- This part seals a plastic cover to a cast housing on a robot arm joint, to IP54. The cover comes off for service and goes back on the same seal.
- The housing's rim is a Ø118 barrel with a Ø109 bore, cut by a plane tilted 15.5° from square.
- The cover presses on the rim from about Ø112 outward. Its surrounding skirt is Ø119.4 inside. All diameters are seen along the barrel's axis.
- Hard stops hold the two faces 2 mm apart along the barrel's axis, which is 1.93 mm square to the faces. The cover is thin plastic on four small screws, so the seal may push only lightly.
- Indoors; the rim is painted and not perfectly flat.
- 900 a year.

The light load and the painted rim call for something soft, so this is closed-cell foam instead of solid rubber. It is 3 mm thick when free. In the 1.93 mm gap it is squeezed by 36%, which takes up unevenness without bowing the cover.

A round barrel cut at 15.5° shows an ellipse, longer by 1 / cos 15.5° = 1.038. The outline is therefore 122.2 × 117.8 mm and the hole 115.4 × 111.2. Seen along the barrel that makes a band 3.3 mm wide, inside the rim's outer edge and clear of the skirt.

The piece is flat, so a steel-rule die cuts it from sheet in one stroke. The sheet is self-adhesive: stuck into the cover, the seal stays there when a technician takes the cover off.

The part in CadQuery (millimetres):

```python
"""Large cap gasket."""

import math
import cadquery as cq

# outside
barrel = 118
slant = 15.5
GASKET = 3


def gasket_radii(barrel, slant):
    """Half axes of the gasket's outline and of its hole."""
    stretch = 1 / math.cos(math.radians(slant))
    return [(radius * stretch, radius) for radius in (barrel / 2 - 0.1, barrel / 2 - 3.4)]


outline, hole = gasket_radii(barrel, slant)

result = cq.Workplane("XY").ellipse(*outline).ellipse(*hole).extrude(GASKET)
```
